Seat for a holding magnet that keeps a sample container on a rover. The datum is the magnet's axis; x points to the rover's side.

- Magnet: 84 mm across, with two M5 threads in its underside at y = ±35.
- One support: the top of a 30 mm square post at x = −56, with an M8 thread in its centre.
- Other support: the flat top of a beam at the same height, from x = 95 outward, with M6 threads at x = 145, y = ±27.
- Nothing supports it between them.
- Load: the container with its samples, up to 5 kg. If the arm pulls while the magnet is on, 400 N upward.
- Outdoors, 3 a year.

Both supports are level, so a flat plate bridges them and nothing needs bending. It measures 233 × 96 mm, a little wider than the magnet, with 8 mm corners.

The hard case is the arm pulling against a magnet that hasn't let go. Only the screws hold the plate down then, 201 mm apart, and the moment is 400 × 56 × 145 / 201 = 16 N m. Across the two M5 holes, 85 mm of width remain. At 6 mm thick that section sees 32 MPa, far below what 6061-T6 bears, and the plate is stiff enough for the container to come back to the same place.

The holes are plain clearance holes of 5.5, 6.6 and 9 mm. It is laser cut in one go and deburred.

The part in build123d (millimetres):

```python
"""Cradle plate."""

from functools import cache
from math import acos, sin, tan
from build123d import *

CLEAR = {3: 3.4, 4: 4.5, 5: 5.5, 6: 6.6, 8: 9, 10: 11, 12: 13}
BEAM_X = 375
CAGE_AT = (230, -508, 662)
CRADLE_T = 6
CRADLE_SCREWS = ((375, -535), (375, -481))
CRADLE_POST_X = 174
DOCK_PCD = 70


def outline(points, bevel=False):
    """A face through corners (x, y); a third number rounds that corner, or chamfers it if bevel is set."""
    edges, ends = [], []
    for before, here, after in zip([points[-1], *points], points, [*points[1:], points[0]]):
        p, size = Vector(here[:2]), here[2] if len(here) > 2 else 0
        u, v = (Vector(before[:2]) - p).normalized(), (Vector(after[:2]) - p).normalized()
        half = acos(max(-1, min(1, u.dot(v)))) / 2
        back = size if bevel or not size else size / tan(half)
        a, b = p + u * back, p + v * back
        if size:
            edges.append(Edge.make_line(a, b) if bevel else Edge.make_three_point_arc(a, p + (u + v).normalized() * (size / sin(half) - size), b))
        ends.append((a, b))
    edges += [Edge.make_line(b, a) for (_, b), (a, _) in zip(ends, [*ends[1:], ends[0]]) if (a - b).length > 1e-6]
    face = Face(Wire.combine(edges)[0])
    return face if face.normal_at().Z > 0 else -face


def plate(face, t, holes):
    """A flat piece with round holes (x, y, diameter)."""
    with BuildPart() as p:
        with BuildSketch():
            add(face)
            for x, y, d in holes:
                with Locations((x, y)):
                    Circle(d / 2, mode=Mode.SUBTRACT)
        extrude(amount=t)
    return p.part


def rectangle(x0, y0, x1, y1, r):
    return outline([(x0, y0, r), (x1, y0, r), (x1, y1, r), (x0, y1, r)])


@cache
def make_cradle_plate():
    x, y, _ = CAGE_AT
    holes = [(CRADLE_POST_X - x, 0, CLEAR[8]), *[(a - x, b - y, CLEAR[6]) for a, b in CRADLE_SCREWS], *[(0, s * DOCK_PCD / 2, CLEAR[5]) for s in (-1, 1)]]
    return plate(rectangle(CRADLE_POST_X - x - 18, -48, BEAM_X - x + 14, 48, 8), CRADLE_T, holes)


result = make_cradle_plate()
```
